This plate closes one end of a robot cell and locks the next cell's coupling head. From the centre of its outer face, with depths inward, it lies flush in a 137 x 135 mm rebate, 4 mm deep, above M3 threads at (±32, ±63). The head has a 42.5 mm neck; from 7.5 to 19.5 mm deep it is 42 mm across four flats and 49 mm over its corners. It turns 45° and must be drawn in about 1.5 mm by its 5° undersides. The next cell's seat ring, 83 mm inside and 89 mm outside, meets the outer face about 0.3 mm before the end; the rest pulls against that cell's springs. An 8 mm locking bolt slides along y, 14.5 mm deep, from a solenoid whose M10x1 nose starts at y = 45. A 2.5 mm cross pin stands out of the bolt to 20.8 mm deep; it comes in with the bolt from y = 45 and works between y = 30.8 and 35.8. A 6 mm pin enters any corner at (±51.5, ±51.5). A circuit board lies 21.5 mm deep, with M3 screws at (±28, 0) and (±23, -46). Loads are 5.9 kN of pull, 125 N m of bending and 42 N m of twist. We need ten a year.

Bending decides this plate: it enters at the middle and leaves through four small screws near the edge. A flat 4 mm plate would flex, so ribs 6 mm wide and 16 mm high run from the socket toward the screws. Per millimetre of width, each is (16/4)³ = 64 times as stiff as the plate. About the weaker axis a screw sees 125 / (2 x 0.064) = 0.98 kN, and in the worst direction between the axes about 1.1 kN. The pull closes between the ramps and the seat ring, so the screws bear none of it.

It is milled from both sides in 7075-T6, for strength at the ribs and ramps. A 45° mouth, 51 mm wide, leads into a 42.6 mm square throat that leaves 0.05 mm on each side of the neck. Behind it, a 50 mm chamber lets the head turn between stops, over four ramps of 5°.

An 18 mm wide boss carries the bolt's guide and the solenoid's thread in one line. The corner holes are 21 mm, so the pin enters easily. Posts and raised seats hold the board 0.5 mm clear of the socket.

CAD program (build123d, mm):

```python
"""Hinge socket plate."""

import math
from functools import cache
from build123d import *

CELL = 140
HALF = CELL / 2
WALL = 2.5
INSIDE = HALF - WALL
LEAD_IN = 0.5
CUTTER_R = 6.5  # inside corners round ribs and bosses
CORNER_HOLE, CORNER_PITCH = 21, 108
END_T = 4  # end plates lie flush in a rebate
REBATE, REBATE_R, REBATE_PLAY = (137, 2 * INSIDE), 3.5, 0.2
TIE_X, TIE_Y = 32, 63  # end plate screws
TIES = [(sx * TIE_X, sy * TIE_Y) for sx in (1, -1) for sy in (1, -1)]
WEB_W, WEB_H, WEB_END = 6, 16, (28, 56)  # ribs that lead a dock's moment to the end plate's screws
WEB_ENDS = [(sx * WEB_END[0], sy * WEB_END[1]) for sy in (1, -1) for sx in (1, -1)]
POSTS, POST_R = [(23, -46), (-23, -46)], 4.5  # on two of the ribs, for the controller
SIDE_T = 5
SIDE_IN = HALF - SIDE_T
LEDGE_T = 2
FRAME = SIDE_IN + LEDGE_T
FRAME_CORNER = 4.5
SIDE_HOLE, SIDE_PITCH = 20, 100
DECK_BOSS_R = 6.5
DECK_AT = (26.5, 53)
DECK_HOLES = [(sx * DECK_AT[0], sy * DECK_AT[1]) for sy in (1, -1) for sx in (1, -1)]
DOCK_D, MOUTH_D = 50, 51
THROAT = 42.6
HEAD_AF = 42
CONE_D = 41.6
STOP_PLAY = 0.04
STOP_R = 3.2
RAMP_Z = 8
RAMP_ANGLE = 5
RAMP_L = 28
SOCKET_R, SOCKET_H, LOCK_BOSS, LOCK_Z = 31, 21, (18, 45), 14.5
BOLT_D = 8
BOLT_TIP = 20.8
CROSS_PIN_AT = 11
CROSS_PIN_SLOT = 2.6
BOLT_FOLLOW = 1
LOCK_THREAD = 10
BOARD_AT = 21.5
SEAT_R = 2.8
BOARD_SCREWS = [(28, 0), (-28, 0)] + POSTS
PACK_SCREWS = [(20.5, 41), (-20.5, 41), (46, 31), (-46, 31)]
TAP_DEPTH = {"edge": 3.8, "frame": 5.7, "cheek": 6.2, "tie": 6, "end": 9, "board": 7.5, "bridge": 11.1, "block": 9.1, "plate": 7, "base": 6.6, "flange": 8, "clamp": 6.4, "lock": 7.5}
TAP_CORE = {2: (1.6, 1), 3: (2.5, 1), 4: (3.3, 1.1), 6: (5, 1.5), 8: (6.8, 2), 10: (9, 1.5)}  # tap drill, and how much deeper it goes
CLEARANCE = {2: 2.4, 3: 3.4, 4: 4.5, 5: 5.5}
SUNK_HEAD = {2: 4.48, 3: 6.72, 4: 8.96, 5: 11.2}  # ISO 10642
ON_FLOOR = (Align.CENTER, Align.CENTER, Align.MIN)


def corners(sketch, convex):
    """The outer (convex) or inner corners of a sketch in XY."""
    def filled(v):
        ring = [Vector(v.X + 0.05 * math.cos(a), v.Y + 0.05 * math.sin(a)) for a in (math.radians(10 * k + 3) for k in range(36))]
        return sum(any(f.is_inside(p) for f in sketch.faces()) for p in ring)
    return [v for v in sketch.vertices() if (filled(v) < 17 if convex else filled(v) > 19)]


def flat(*points):
    return Face(Wire.make_polygon(points))


def span(x0, x1, y0, y1):
    return flat((x0, y0), (x1, y0), (x1, y1), (x0, y1))


def turned(*points):
    """A half section (radius, z) to revolve about Z."""
    return Face(Wire.make_polygon([(r, 0, z) for r, z in points]))


def bar(start, end, width):
    """A rib with round ends."""
    with BuildSketch() as rib:
        SlotCenterPoint(((start[0] + end[0]) / 2, (start[1] + end[1]) / 2), end, width)
    return rib.sketch


@cache
def milled_round(*shapes):
    """One boss of several outlines, with the inside corners that the cutter leaves."""
    with BuildSketch() as boss:
        add(shapes)
        fillet(corners(boss.sketch_local, convex=False), CUTTER_R)
    return boss.sketch


def disc(r, *spots):
    with BuildSketch() as discs:
        with Locations(*spots or [(0, 0)]):
            Circle(r)
    return discs.sketch


def corner_holes(pitch, dog):
    """Centres of the four corner holes; dog=True would leave out the one at -x, +y."""
    return [(x, y) for x in (pitch / 2, -pitch / 2) for y in (pitch / 2, -pitch / 2) if not (dog and x < 0 < y)]


@cache
def end_outline(screwed, holes=None, dog=False):
    """The outline with its corner holes. This plate, which lies in a rebate, has screwed=False; True is for another kind of cell."""
    hole, pitch = holes or ((SIDE_HOLE, SIDE_PITCH) if screwed else (CORNER_HOLE, CORNER_PITCH))
    with BuildSketch() as outline:
        if screwed:
            Rectangle(2 * FRAME, 2 * FRAME)
            chamfer(outline.vertices(), FRAME_CORNER)
        else:
            RectangleRounded(REBATE[0] - REBATE_PLAY, REBATE[1] - REBATE_PLAY, REBATE_R + LEAD_IN)
        with Locations(*corner_holes(pitch, dog)):
            Circle(hole / 2, mode=Mode.SUBTRACT)
    return outline.sketch


@cache
def tapped(d, depth):
    """A blind tapped hole below z = 0: the thread, then the tap drill and its point."""
    core, more = TAP_CORE[d]
    with BuildPart() as hole:
        revolve(turned((0, 0), (d / 2, 0), (d / 2, -depth), (core / 2, -depth), (core / 2, -depth - more), (0, -depth - more - 0.3 * core)), Axis.Z)
    return hole.part


@cache
def countersunk(d, depth):
    """A clearance hole below z = 0 for a countersunk screw."""
    hole, head = CLEARANCE[d] / 2, SUNK_HEAD[d] / 2
    with BuildPart() as sink:
        revolve(turned((0, 0), (head, 0), (hole, hole - head), (hole, -depth), (0, -depth)), Axis.Z)
    return sink.part


LUGS = [Rot(0, 0, 90 * k) for k in range(4)]
SLOT_END = BOLT_TIP + CROSS_PIN_AT - BOLT_FOLLOW


def socket_plate(screwed, more_screws=()):
    """The plate with its ribs, its bayonet socket, the lock's boss and the boards' posts."""
    outline, hole, thread, r = end_outline(screwed), tapped(3, TAP_DEPTH["board"]), tapped(LOCK_THREAD, TAP_DEPTH["lock"]), DOCK_D / 2
    (x, y), stop, rise = (LOCK_BOSS[0] / 2, LOCK_BOSS[1]), (HEAD_AF / 2 + STOP_PLAY) * math.sqrt(2), RAMP_L / 2 * math.tan(math.radians(RAMP_ANGLE))
    between, wide, screws = y * WEB_END[0] / WEB_END[1], PACK_SCREWS[0][0] + POST_R, [*BOARD_SCREWS, *more_screws]
    boss = span(-wide, wide, 0, y) if more_screws else span(-x, x, 0, y)
    socket, (ends, width) = milled_round(disc(SOCKET_R), boss), (DECK_HOLES, 2 * DECK_BOSS_R) if screwed else (WEB_ENDS, WEB_W)
    ribs = milled_round(disc(SOCKET_R), boss, flat((0, 0), (between, y), (-between, y)), *[bar((0, 0), end, width) for end in ends], disc(POST_R, *POSTS))
    with BuildPart() as plate:
        extrude(outline, amount=SIDE_T if screwed else END_T)
        extrude(ribs, amount=WEB_H)
        with BuildSketch():
            add(socket)
            with Locations(*POSTS, *more_screws[2:]):
                Circle(POST_R)
        extrude(amount=SOCKET_H)
        with BuildSketch(Plane.XY.offset(RAMP_Z - 2 * rise)) as room:  # the head turns an eighth in here, between stops that line it up with the throat and stops that end the turn
            Circle(r)
            with PolarLocations(0, 4):
                Polygon((THROAT / 2, r), (THROAT / 2, stop - THROAT / 2), (stop, 0), align=None, mode=Mode.SUBTRACT)
            fillet(corners(room.sketch_local, convex=True), STOP_R)
        extrude(amount=SOCKET_H, mode=Mode.SUBTRACT)
        with BuildSketch(*[Plane(lug * Plane.YZ.offset(CONE_D / 2).location) for lug in LUGS]):
            Polygon((-RAMP_L / 2, END_T), (RAMP_L / 2, END_T), (RAMP_L / 2, RAMP_Z + rise), (-RAMP_L / 2, RAMP_Z - rise), align=None)
        extrude(amount=MOUTH_D / 2 - CONE_D / 2)
        with BuildSketch() as throat:
            Rectangle(THROAT, THROAT)
            Circle(r, mode=Mode.INTERSECT)
            fillet(throat.vertices(), STOP_R)
        extrude(amount=SOCKET_H, mode=Mode.SUBTRACT)
        revolve(turned((0, 0), (MOUTH_D / 2, 0), (CONE_D / 2, (MOUTH_D - CONE_D) / 2), (0, (MOUTH_D - CONE_D) / 2)), Axis.Z, mode=Mode.SUBTRACT)
        with Locations(Pos(0, y, LOCK_Z) * Rot(-90, 0, 0)):  # the solenoid's thread and the bolt's guide
            add(thread, mode=Mode.SUBTRACT)
            Cylinder(BOLT_D / 2, y, align=(Align.CENTER, Align.CENTER, Align.MAX), mode=Mode.SUBTRACT)
        with BuildSketch(Plane.XY.offset(LOCK_Z)):  # the way of the bolt's cross pin
            SlotCenterPoint((0, y), (0, SLOT_END), CROSS_PIN_SLOT)
        extrude(amount=SOCKET_H, mode=Mode.SUBTRACT)
        with Locations(*[(x, y, SOCKET_H) for x, y in screws]):  # they hold the boards clear of the socket
            Cylinder(SEAT_R, BOARD_AT - SOCKET_H, align=ON_FLOOR)
        with Locations(*[(x, y, BOARD_AT) for x, y in screws]):
            add(hole, mode=Mode.SUBTRACT)
    return plate.part


blank, sink = socket_plate(False), countersunk(3, END_T)
with BuildPart() as plate:
    add(blank)
    with Locations(*[Pos(x, y) * Rot(180, 0, 0) for x, y in TIES]):  # screwed on, since the shell is hollowed from this end
        add(sink, mode=Mode.SUBTRACT)

result = plate.part
```
